Two of these links in each toy, 200,000 a year, turn the motion of a crank into the swing of an arm at 65 strokes a minute. The crank's pin is 4.6 mm thick and 2.9 mm long between the crank's disc and a 7 mm washer; the pin of the arm's lever, 4 mm thick, is parallel to it at 44.8 mm and starts 0.7 mm outside the disc's face, with the lever itself 3.1 mm outside that face. The lever's pin has no head; a guide on the torso's front, level with the disc's face, stands just inside the link 8 mm below that pin. A twist of 0.34 N m on the arm, whose lever is 10 mm long but gives the link only 9.04 mm of leverage at one end of the swing, pulls or pushes the link with up to 38 N, and a pull on the hand can put 89 N of tension in it.

A flat bar with two eyes does this. It is 2.5 mm thick, which leaves 0.4 mm of play under the washer, and 6 mm wide between the eyes. That play would let the upper eye lean about 2.4 mm inward and off the lever's pin, so the link relies on the guide, which keeps about 1.8 mm of the pin in the eye.

The eyes have bores of 4.8 and 4.2 mm, 0.2 mm over their pins, with 1.5 mm of wall round them. In tension the wall sees 89 / (2 x 1.5 x 2.5) = 12 MPa, so strength isn't the issue. The push is: damp PA6 has a modulus of about 1,000 MPa, and the bar would buckle sideways at π² x 1,000 x 7.8 / 44.8² = 38 N. That is with both eyes free to tilt, and it leaves nothing over the 38 N of push. But the lower eye leans only about 3° before the disc and the washer hold it, and with that end held the bar buckles at 20.2 x 1,000 x 7.8 / 44.8² = 79 N, twice the push. It will bow by about 1 mm under the full twist and spring back. I accept that, as the room beside the crank hardly allows a thicker bar.

I choose PA6 because it is tough and wears little. Each bore has a lead-in on the side from which its pin enters. The shape is open on both faces, so a simple two-part mould makes it.

The model, in CadQuery:

```python
"""Arm link."""

from math import hypot
import cadquery as cq

LEAD_IN = 0.3  # chamfer on bores and shaft ends
BOSS_R = 2.3
GEAR_Y = -2
CRANK_Z = 72
CRANK_THROW = 2.6
LINK_W = 6
LINK_T = 2.5
SHOULDER_Z = 116
LEVER_L = 10
LEVER_PIN_R = 2
ARM_LINK = cq.Vector(0, -LEVER_L - GEAR_Y, SHOULDER_Z - CRANK_Z)
LINK_L = hypot(ARM_LINK.Length, CRANK_THROW)

link = cq.Workplane("XY").box(LINK_L, LINK_W, LINK_T, centered=(False, True, False))
for x, radius in ((0, BOSS_R), (LINK_L, LEVER_PIN_R)):
    link = (
        link.union(cq.Workplane("XY").center(x, 0).circle(radius + 1.6).extrude(LINK_T))
        .cut(cq.Workplane("XY").center(x, 0).circle(radius + 0.1).extrude(LINK_T))
    )

# the boss bore opens at the bottom, the lever pin's bore at the top
link = link.faces("<Z").edges(cq.selectors.RadiusNthSelector(1)).chamfer(LEAD_IN)
link = link.faces(">Z").edges(cq.selectors.RadiusNthSelector(0)).chamfer(LEAD_IN)

result = link
```
